Please design the top of a spinning motor housing. It joins a magnet ring to a propeller and a shaft. Heights are from the ring's top face.

The ring is 86.6 mm inside and 90 mm outside. Its magnets, 81.8 mm across inside, end 3.5 mm down. The fixed stator is 81 mm across, and its coils reach up to -1 mm.

The shaft's seat is 13.04 mm in diameter, from 0.5 to 6.5 mm, with a head above it and a shim ring, 18 mm across, bearing on your part from below. Around the shim the fixed bearing housing, 30 mm across, reaches up to -0.5 mm. The propeller's holder, 88 x 28 mm, lies flat at 6.5 mm and is held by four M3 screws on a 23 mm circle. Two more screw heads, 9.5 mm wide and nearly 3 mm high, hang below the holder, 33 mm to each side of the axis.

It turns at up to 4,500 rpm with 5 N m and 150 N of lift. The windings need air. Plan for 900 a year.

Everything here spins, so I turn all the fits from 6061 about one axis.

A spigot, 3 mm high and 86.7 mm across, presses into the ring with 0.1 mm of interference. It ends 0.5 mm above the magnets. Its inside is 82.6 mm, which clears the stator by 0.8 mm. The underside rests on the shim, 1.5 mm above the coils and 1 mm above the bearing housing.

The middle is 6 mm thick and flat for the holder. That gives the M3 screws full-depth threads: 5 N m over four screws at 11.5 mm is 109 N each. The 13 mm bore takes the shaft as a press fit. Outside the flat the top slopes down to the rim, where little thickness is needed.

Six milled windows let air through. Two of them, opposite each other, also make room for the hanging screw heads. The spokes between the windows are at least 11 mm wide.

The model, in FreeCAD:

```python
"""Motor bell. Balanced to G6.3 with its ring and shaft, by putty under the crown.
z = 0 is the motor's foot, 32.5 mm below the ring's top face."""

import math
import FreeCAD as App
import Part
from FreeCAD import Vector

MOTOR_D = 90
RING_IN = 86.6
RING_TO = 32.5
VENTS = 6
BELL_UNDER, BELL_TOP, BELL_FLAT, BELL_SKIRT = 33, 39, 38, 82.6
BELL_CROWN, BELL_RIM, SPIGOT_H, SPIGOT_TIGHT = (41, 36), 0.8, 3, 0.1
BELL_WINDOW, BELL_WINDOW_R = [(22, 6), (39.5, 12.5)], 3.5
SHAFT_SEAT = 13
PROP_PCD = 23  # propeller seat, 4 x M3
UP = Vector(0, 0, 1)


def polar(r, angle):
    return r * math.cos(math.radians(angle)), r * math.sin(math.radians(angle))


def bolt_circle(pcd):
    return [polar(pcd / 2, 45 + 90 * i) for i in range(4)]


def section(points):
    """A closed outline in the XZ plane."""
    return Part.Face(Part.makePolygon([Vector(x, 0, z) for x, z in points + points[:1]]))


def hole(at, way, d, depth):
    return Part.makeCylinder(d / 2, depth, Vector(*at), way)


SPIGOT_R, SPIGOT_Z = (RING_IN + SPIGOT_TIGHT) / 2, RING_TO - SPIGOT_H


def bell_window():
    (r0, w0), (r1, w1) = BELL_WINDOW
    points = [(r0, -w0), (r1, -w1), (r1, w1), (r0, w0), (r0, -w0)]
    outline = Part.makePolygon([Vector(x, y, BELL_UNDER) for x, y in points])
    window = Part.Face(outline).extrude(UP * BELL_TOP)
    corners = [e for e in window.Edges if e.BoundBox.ZLength > BELL_TOP / 2]
    return window.makeFillet(BELL_WINDOW_R, corners)


bell = section([(SHAFT_SEAT / 2, BELL_UNDER), (BELL_SKIRT / 2, BELL_UNDER), (BELL_SKIRT / 2, SPIGOT_Z), (SPIGOT_R - 0.4, SPIGOT_Z), (SPIGOT_R, SPIGOT_Z + 0.7), (SPIGOT_R, RING_TO),
                (MOTOR_D / 2, RING_TO), (MOTOR_D / 2, RING_TO + BELL_RIM), BELL_CROWN, (BELL_FLAT / 2, BELL_TOP), (SHAFT_SEAT / 2 + 0.4, BELL_TOP), (SHAFT_SEAT / 2, BELL_TOP - 0.4)]).revolve(Vector(0, 0, 0), UP, 360)
window = bell_window()
for i in range(VENTS):
    bell = bell.cut(window.rotated(Vector(0, 0, 0), UP, 360 / VENTS * i))
for x, y in bolt_circle(PROP_PCD):
    bell = bell.cut(hole((x, y, BELL_UNDER), UP, 3, BELL_TOP))

result = bell
Part.show(result)
```
